A hinged float, made as two halves that meet on the middle plane, turns a pool cleaner upright; this is the left half with its arm. It should give at least 0.5 N of lift, 172 mm from the hinge. At the hinge, a bracket's 14 mm barrel ends 26.5 mm from the middle plane, and a 10.5 mm journal carries the arm from there to 37.3 mm. Under the hinge runs the cleaner's tube, 52 mm wide, whose bevelled upper edges fall from 7.5 mm below the hinge's axis, 20 mm from the middle plane, to 17 mm below it, 26 mm from that plane. The arm rests 5 degrees above the tube's line and swings back 95 degrees, where a stop on the bracket, up to 11 mm in radius and 6 mm long, has its face 15 degrees below that line. A knock puts 15 N on this half. The right half has three pairs of ribs inside, 10.4 mm apart at their tips, which begin 2.5 mm behind the middle plane. The maker joins PP on a hot plate. Sun, chlorine; 30,000 a year.

Lift comes from trapped air. A cup of UV-stabilised PP, 50 mm across and 42 mm deep, with a 2.4 mm floor and a side wall that grows from 2.1 mm at the rim to 3 mm at the floor, holds about 0.06 L and lifts 0.6 N. Its rim has 0.6 mm of stock for the hot plate to melt.

Three pairs of ribs reach 7 mm past the middle plane and fit between those of the right half. They line up the two arms, so that both meet their stops together. Near the rim they stay clear of the wall, which leaves room for the hot plate's ring and the weld bead.

The arm is a 3.6 mm blade, moulded with the cup, with a rib along its outer face against sideways bending. Its eye is 9.5 mm long and runs on the journal with about 0.25 mm of play all round.

A dog beside the eye swings under the hinge and meets the bracket's stop after 95 degrees. At 15 N it takes 15 × 172 / 9.25 = 280 N. A hollow boss stands on the blade near the float.

The part in build123d (millimetres):

```python
"""Left float half."""

import math
from build123d import *

DRAFT, LEAST_DRAFT = 1, 0.6
WALL = 3
PLAY = 0.25
LEAD_IN = 0.5
TUBE_END = 538
TUBE_HALF_DEPTH, DEPTH_TAPER = 28.5, 0.95
PIVOT_X = 172
PIVOT_Z = 40.5
PIVOT_TUBE_D = 14
PIVOT_TUBE_L = 53
ARM_L, FLOAT_D, FLOAT_L, FLOAT_ROUND = 172, 50, 84, 5
FLOAT_SEAM_D = 49.3  # drafted from the blade
FLOAT_WALL, FLOAT_WELD_STOCK, BEAD_ROOM = 2.4, 0.6, 2
KEYS, KEY_SPAN, KEY_T, KEY_H, KEY_L, KEY_PLAY = 3, 9, 1.2, 5.5, 7, 0.1
EYE_D, EYE_L, BLADE_T, BLADE_RIB_T, BLADE_RIB_HS = 18, 9.5, 3.6, 3.8, (5.5, 7.5)
BLADE = [(0, -8.5), (164, -22), (158, 18), (127, 6), (0, 8.5)]
KNOB_AT, KNOB_D, KNOB_H, KNOB_BORE = (133, -7), 13, 8.5, 7
ARM_SWING = 95
STOP_FACE = -15
STOP_L = 6
STOP_R = 11
DOG_ARC = 65
DOG_BEVEL = 2.5
HUB_D = 10.5


def tan(angle):
    return math.tan(math.radians(angle))


def half_depth(x):
    return TUBE_HALF_DEPTH + (TUBE_END - x) * tan(DEPTH_TAPER)


PIVOT_Y = PIVOT_TUBE_L / 2
BLADE_Y = PIVOT_Y + 2 * PLAY
ARM_REST = math.degrees(math.asin((FLOAT_SEAM_D / 2 - PIVOT_Z + half_depth(PIVOT_X)) / ARM_L)) - DEPTH_TAPER


def sector(inner, outer, start, end):
    with BuildSketch() as outline:
        with BuildLine():
            a = CenterArc((0, 0), inner, start, end - start)
            b = CenterArc((0, 0), outer, start, end - start)
            Line(a @ 0, b @ 0)
            Line(a @ 1, b @ 1)
        make_face()
    return outline.sketch


def float_keys(side):
    """Three pairs of ribs in each cup. The left's reach between the right's, inside the ring of the hot plate, and put the arms in line."""
    wall, floor = FLOAT_D / 2 - FLOAT_WALL, (FLOAT_L - FLOAT_WALL) / 2
    span, tip = (KEY_SPAN, -KEY_L) if side > 0 else (KEY_SPAN + 2 * (KEY_T + KEY_PLAY), BEAD_ROOM + LEAD_IN)
    with BuildPart() as keys:
        with BuildSketch(Plane.XZ.offset(-side * floor)):
            with Locations((ARM_L, 0)):
                with PolarLocations(wall, KEYS):
                    with GridLocations(0, span, 1, 2):
                        Rectangle(2 * KEY_H, KEY_T + 2 * (floor - tip) * tan(LEAST_DRAFT))
        extrude(amount=floor - tip, dir=(0, -side, 0), taper=LEAST_DRAFT)
        chamfer(keys.edges().group_by(Axis((0, 0, 0), (0, side, 0)))[0], KEY_T / 4)
        with BuildSketch(Plane.XY):
            free, sunk = wall - BEAD_ROOM, wall + LEAD_IN
            outline = [(0, -KEY_L - 1), (free - LEAD_IN, -KEY_L - 1), (free, BEAD_ROOM), (sunk, BEAD_ROOM), (sunk, floor - WALL), (wall - WALL, floor + 1), (0, floor + 1)]
            Polygon(*[(ARM_L + a, side * b) for a, b in outline], align=None)
        revolve(axis=Axis((ARM_L, 0, 0), (0, 1, 0)), mode=Mode.INTERSECT)
    return keys.part


side = 1

def level(y):
    return Plane.XZ.offset(-side * y)

def turned(points):
    return [(ARM_L + a, side * b) for a, b in points]

out, r, end, rim = Vector(0, side, 0), FLOAT_D / 2, FLOAT_L / 2, -FLOAT_WELD_STOCK
float_axis = Axis((ARM_L, 0, 0), (0, 1, 0))
with BuildPart() as half:
    # Blade with its knob, rib and eye
    with BuildSketch(level(BLADE_Y)):
        Polygon(*BLADE, align=None)
    extrude(amount=BLADE_T, dir=out, taper=3 * DRAFT)
    with BuildSketch(level(BLADE_Y + BLADE_T)):
        with Locations(KNOB_AT):
            Circle(KNOB_D / 2)
    extrude(amount=KNOB_H, dir=out, taper=3 * DRAFT)
    fillet(half.edges().filter_by(GeomType.CIRCLE).sort_by(Axis((0, 0, 0), out))[-1], WALL)
    rib = Plane((0, side * (BLADE_Y + BLADE_T), 0), out, (KNOB_AT[0], 0, KNOB_AT[1]))
    for along, h in zip((0, ARM_L - r / 2), BLADE_RIB_HS):
        with BuildSketch(rib.offset(along)):
            root, crest = BLADE_RIB_T / 2, BLADE_RIB_T / 2 - h * tan(DRAFT)
            Polygon((-LEAD_IN, -root), (h, -crest), (h, crest), (-LEAD_IN, root), align=None)
    loft(ruled=True)
    with BuildSketch(level(BLADE_Y)):
        Circle(EYE_D / 2)
    extrude(amount=EYE_L, dir=out, taper=DRAFT)
    with BuildSketch(level(BLADE_Y)):
        with Locations(KNOB_AT):
            Circle(KNOB_BORE / 2)
    extrude(amount=KNOB_H, dir=out, taper=3 * DRAFT, mode=Mode.SUBTRACT)
    with BuildSketch(Plane.XY):
        bore, top = HUB_D / 2 + PLAY, BLADE_Y + EYE_L
        Polygon(*[(a, side * b) for a, b in [(0, BLADE_Y), (bore, BLADE_Y), (bore + 0.1, top - LEAD_IN), (bore + 0.1 + LEAD_IN, top), (0, top)]], align=None)
    revolve(axis=Axis.Y, mode=Mode.SUBTRACT)
    # Dog that swings under the pivot to the bracket's stop, bevelled to clear the tube
    face = STOP_FACE - ARM_REST - ARM_SWING
    dog = sector(PIVOT_TUBE_D / 2 + 2 * PLAY, STOP_R, face - DOG_ARC, face)
    with BuildSketch(level(BLADE_Y)):
        add(dog)
    extrude(amount=STOP_L, dir=-out, taper=LEAST_DRAFT)
    with BuildSketch(level(BLADE_Y)):
        add(dog)
    extrude(amount=WALL, dir=out, taper=DRAFT)
    with BuildSketch(Plane.XY):
        tip = BLADE_Y - STOP_L
        Polygon(*[(a, side * b) for a, b in [(STOP_R - DOG_BEVEL, tip), (STOP_R, tip), (STOP_R, tip + DOG_BEVEL)]], align=None)
    revolve(axis=Axis.Y, mode=Mode.SUBTRACT)
    # Cup, widest at the blade, where the mould parts
    with BuildSketch(Plane.XY) as cup:
        Polygon(*turned([(0, rim), (FLOAT_SEAM_D / 2, rim), (r, BLADE_Y), (r - PLAY, end), (0, end)]), align=None)
        fillet([v for v in cup.vertices() if abs(v.Y) > end - 1 and v.X > ARM_L + 1], FLOAT_ROUND)
    revolve(axis=float_axis)
    inner, floor = r - FLOAT_WALL, end - FLOAT_WALL
    with BuildSketch(Plane.XY) as room:
        Polygon(*turned([(0, rim), (inner, rim), (inner - 0.3, BLADE_Y / 2), (inner - 0.5, BLADE_Y), (inner - 0.8, floor), (0, floor)]), align=None)
        fillet([v for v in room.vertices() if abs(v.Y) > BLADE_Y + 1 and v.X > ARM_L + 1], FLOAT_ROUND - FLOAT_WALL)
    revolve(axis=float_axis, mode=Mode.SUBTRACT)
    add(float_keys(side))

result = half.part
```
